The last wheel of a greased gear train turns a cam that cocks a spring, about 28 turns a minute, 22,000 turns in its life. Datum: the wheel's face on the cam side, z = 0, positive away from the cam; mm.

- Driven by a nylon pinion: 12 teeth, module 0.8, 20 degrees, profile shift +0.3, centre distance 19.2, from z = 0 to 5.2. Ratio 3:1.
- Beyond z = 5.2 a neighbouring wheel leaves a radius of 4.2.
- Bearing in the case: bore 8.24 at z = -0.2, narrowing to 8.10 at -7.3. Thrust faces at -0.2 and 9.2.
- A steel pin of 2 x 12 lies loose in a blind seat of 2.1 in the case's cover, and reaches in from the far side to z = 0.3.
- Cam: socket 7.1 across with flats 5.1 apart, from z = -8.5 to -12.5, its floor relieved 0.5 deep in a slot 6.6 x 2 along the flats; held by a screw 2.2 x 6.5 through a 2 mm floor.
- Torque up to 0.16 N m; 8.6 N sideways on the cam at z = -13.
- 50,000 a year.

Wheel, bearing journal and cam drive in one piece keep the cam true to the teeth. Acetal runs well against the nylon pinion and in a plastic bearing, and moulding gives the teeth directly.

The wheel has 36 teeth, 4.6 mm wide, with a shift of -0.3 that offsets the pinion's and keeps the centre distance. At 0.16 N m a tooth carries 0.16 / 0.0144 = 11 N. A recess 2.4 mm deep thins the web.

The journal tapers from 8.0 to 7.85 mm with the bearing's own draft, so the play stays about 0.1 mm a side along its length. It takes the cam's side load close by, and the pin steadies the other end in a blind bore of 2.15 mm.

The cam sits on a spigot of 7 mm with flats 5 mm apart, 4 mm long. Full torque presses them with about 10 MPa at their edges. The gate is on the spigot's end, where the cam's relief takes its scar.

The part in build123d (millimetres):

```python
"""Output gear. Its z = 0 is the wheel's face on the cam side; the cam lies at -z."""

import math
from build123d import *

DRAFT, LEAST_DRAFT = 1, 0.55
SMALL_PILOT = 1.65
CAM_X = 19.8
CAM_HUB_L = 6
CAM_SOCKET_Z, SPIGOT_D, SPIGOT_FLATS, OUTPUT_D = 2, 7, 5, 8
MODULE = 0.8
WHEEL = 36
SHIFT = 0.3
BACKLASH = 0.14
CASE_X = 27
CASE_DEPTH = 9.6
SPLIT_X = CASE_X + CASE_DEPTH
WIDE_FACE = 4.6
NARROW_FACE = 3.8
END_PLAY = 0.2
PIN_D = 2
SHORT_PIN_L = 12
PIN_END = 46.6
GEAR_BORE = PIN_D + 0.15
FIRST_X = SPLIT_X - WIDE_FACE / 2
SECOND_X = FIRST_X + WIDE_FACE + 3 * END_PLAY
GEARS_END = SECOND_X + NARROW_FACE


def lean(height, draft=DRAFT):
    return abs(height) * math.tan(math.radians(draft))


def outline(points, radius=0, grow=0):
    with BuildSketch() as sketch:
        with BuildLine():
            Polyline(*points, close=True)
        make_face()
        if grow:
            offset(amount=grow, kind=Kind.INTERSECTION)
        if radius:
            fillet(sketch.vertices(), radius)
    return sketch.sketch


def flatted(d, flats, one_side=False):
    with BuildSketch() as sketch:
        Circle(d / 2)
        with Locations((0, flats - d if one_side else 0)):
            Rectangle(2 * d, d if one_side else flats, mode=Mode.INTERSECT)
    return sketch.sketch


def drafted(sketch, root, tip, draft=DRAFT, mode=Mode.ADD, on=Plane.XY):
    """Extrudes a sketch from its root to its tip, narrowing by the draft."""
    body = extrude(Pos(Z=root) * sketch, abs(tip - root), dir=(0, 0, tip - root), mode=Mode.PRIVATE).solid()
    if draft:
        walls = [face for face in body.faces() if abs(face.normal_at().Z) < 0.5]
        body = body.draft(walls, Plane((0, 0, root), z_dir=(0, 0, tip - root)), draft)
    add(on * body, mode=mode)


def pegs(places, root, tip, d, draft=DRAFT, mode=Mode.ADD, on=Plane.XY):
    """Round bosses, or the holes of core pins, d across at their tip."""
    radii = (d / 2 + lean(tip - root, draft), d / 2)[::1 if tip > root else -1]
    with Locations(*[on.location * Pos(u, v, (root + tip) / 2) for u, v in places]):
        Cone(*radii, abs(tip - root), mode=mode) if draft else Cylinder(d / 2, abs(tip - root), mode=mode)


def holes(places, root, tip, d, draft=0, on=Plane.XY):
    pegs(places, root, tip, d, draft, Mode.SUBTRACT, on)


def pilots(places, mouth, floor, d, on=Plane.XY):
    """Holes for thread-forming screws, with a lead-in."""
    holes(places, mouth, floor, d, LEAST_DRAFT, on)
    holes(places, mouth, mouth + math.copysign(0.5, floor - mouth), d, 40, on)


def turned(profile, mode=Mode.ADD):
    """Revolves (radius, z) points about z."""
    revolve(Plane.XZ * outline(profile), Axis.Z, mode=mode)


def gear(module, teeth, shift=0):
    """Involute teeth of 20 degrees, the first on +x."""
    pitch, pressure = module * teeth / 2, math.radians(20)
    base, tip, root = pitch * math.cos(pressure), pitch + module * (1 + shift), pitch - module * (1.25 - shift)
    thick = module * (math.pi / 2 + 2 * shift * math.tan(pressure)) - BACKLASH / 2
    involute = lambda angle: math.tan(angle) - angle
    start = max(base, root)

    def flank(radius, side, tooth):
        half = thick / 2 / pitch + involute(pressure) - involute(math.acos(min(1, base / radius)))
        angle = 2 * math.pi * tooth / teeth + side * half
        return radius * math.cos(angle), radius * math.sin(angle)

    with BuildSketch() as sketch:
        with BuildLine() as tooth:
            for side in (-1, 1):
                ThreePointArc(*[flank(radius, side, 0) for radius in (start, (start + tip) / 2, tip)])
            Line(flank(tip, -1, 0), flank(tip, 1, 0))
            Polyline(flank(start, 1, 0), *([flank(root, 1, 0), flank(root, -1, 1)] if root < base else []), flank(start, -1, 1))
        make_face([edge.rotate(Axis.Z, 360 * k / teeth) for k in range(teeth) for edge in tooth.edges()])
    return sketch.sketch


def wheel_recess(face, depth, inner, outer):
    turned([(inner, face), (outer, face), (outer - 0.2, face + depth), (inner + 0.2, face + depth)], Mode.SUBTRACT)


shoulder, end = CAM_X + CAM_HUB_L - FIRST_X, CAM_X + CAM_SOCKET_Z - FIRST_X
with BuildPart() as wheel:
    drafted(gear(MODULE, WHEEL, -SHIFT), 0, WIDE_FACE, 0)
    wheel_recess(WIDE_FACE, -2.4, 3, 11)
    pegs([(0, 0)], 0, shoulder, OUTPUT_D - 0.15, LEAST_DRAFT)
    drafted(flatted(SPIGOT_D, SPIGOT_FLATS), shoulder, end, LEAST_DRAFT)
    pegs([(0, 0)], WIDE_FACE, GEARS_END - FIRST_X, 5.6)
    pilots([(0, 0)], end, -1.5, SMALL_PILOT)
    holes([(0, 0)], GEARS_END - FIRST_X, PIN_END - SHORT_PIN_L - END_PLAY - FIRST_X, GEAR_BORE)

result = wheel.part
```
